Two of these bars, side by side, form the fixed boom of a toy excavator that pupils screw together. Taking the pin at the boom's tip as zero, a 2 mm steel pin turns there; a stop plate is screwed on at 21 and 26 mm, and the root bracket at 92.5 and 97.5 mm, all on one straight line. The screws are 2 x 6.5 mm, form their own thread, and pass through 2 mm of plate or bracket first; their points should not stick out. Between the bracket's plane and the collar on the tip's pin there is room for 6 mm of thickness. If one pair of the arm's rods takes the whole drive, each bar sees 6 N across its tip. Pupils want places to fix their own parts along the boom. 40,000 a year, used indoors.

The screws set the thickness. After 2 mm of plate, 4.5 mm of screw remains, so a 5 mm bar hides the point and still fits the 6 mm of room.

The height follows from bending. At the first bracket screw the moment is 6 N x 92.5 mm = 555 N mm. A 6 mm high bar with a 1.6 mm hole has a section modulus of about 28 mm³ there, which gives 20 MPa; the narrow sides of the slot described below reach about 22. ABS bears about twice that.

The tip's hole is 2.1 mm, with a lead-in at both ends, so the pin turns freely. The four screw holes are 1.6 mm pilots. Spare pilots about 5 mm apart fill the free stretches, and a 2.2 mm wide slot between 62.5 and 82.5 mm takes a screw at any place along it.

The bar is 106 mm long, moulded in ABS with every hole cored through the thickness. Its long edges are rounded by 0.6 mm for the hand.

CAD program (CadQuery, mm):

```python
"""Boom bar."""

import cadquery as cq

SHAFT_D = 2
RUN_PLAY = 0.1
RUN_D = SHAFT_D + RUN_PLAY
FREE_D = 2.2  # a screw passes through
PILOT_D = 1.6  # a 2 mm screw forms its thread in it
PITCH = 5  # of the holes in bars and brackets
LEAD_IN = 0.3
BAR_T = 5
BAR_H = 6
BAR_R = 1
BAR_EDGE = 0.6
BAR_END = 3.2
BOOM_END = 5.5
BOOM_SLOT = (62.5, 82.5)
BOOM_L = 92.5
STOP_ALONG = 21


def rims(part, d):
    """The edges of the holes of that diameter."""
    return part.edges("%CIRCLE").filter(lambda e: abs(e.radius() - d / 2) < 0.005)


def bar(holes, end=BAR_END, high=BAR_H, slot=None, corner=BAR_R, solid=None):
    """A square bar along x with holes {x: diameter} along z; those that take a pin have a lead-in at both ends.
    Spare holes, about a pitch apart, fill the stretches between them, except at the slot and in the stretch that stays solid."""
    given = sorted(holes)
    spare = [a + (b - a) * k / count for a, b in zip(given, given[1:]) for count in [int((b - a) / PITCH + 0.6)] for k in range(1, count)]
    spare = [x for x in spare if not (slot and slot[0] - PITCH < x < slot[1] + PITCH) and not (solid and solid[0] < x < solid[1])]
    body = (
        cq.Workplane("XY")
        .box(given[-1] - given[0] + BAR_END + end, high, BAR_T, centered=(False, True, True))
        .translate((given[0] - BAR_END, 0, 0))
        .edges("|Z")
        .fillet(corner)
        .faces("<Z or >Z")
        .edges()
        .fillet(BAR_EDGE)
    )
    for x, d in {**dict.fromkeys(spare, PILOT_D), **holes}.items():
        body = body.cut(cq.Workplane("XY").center(x, 0).circle(d / 2).extrude(BAR_T, both=True))
    if slot:
        body = body.cut(
            cq.Workplane("XY")
            .center(sum(slot) / 2, 0)
            .slot2D(slot[1] - slot[0] + FREE_D, FREE_D)
            .extrude(BAR_T, both=True)
        )
    for d in sorted(set(holes.values()) - {PILOT_D, FREE_D}):
        body = rims(body, d).chamfer(LEAD_IN)
    return body


screwed = dict.fromkeys((STOP_ALONG, STOP_ALONG + PITCH, BOOM_L, BOOM_L + PITCH), PILOT_D)

result = bar({0: RUN_D, **screwed}, BOOM_END, slot=BOOM_SLOT)
```
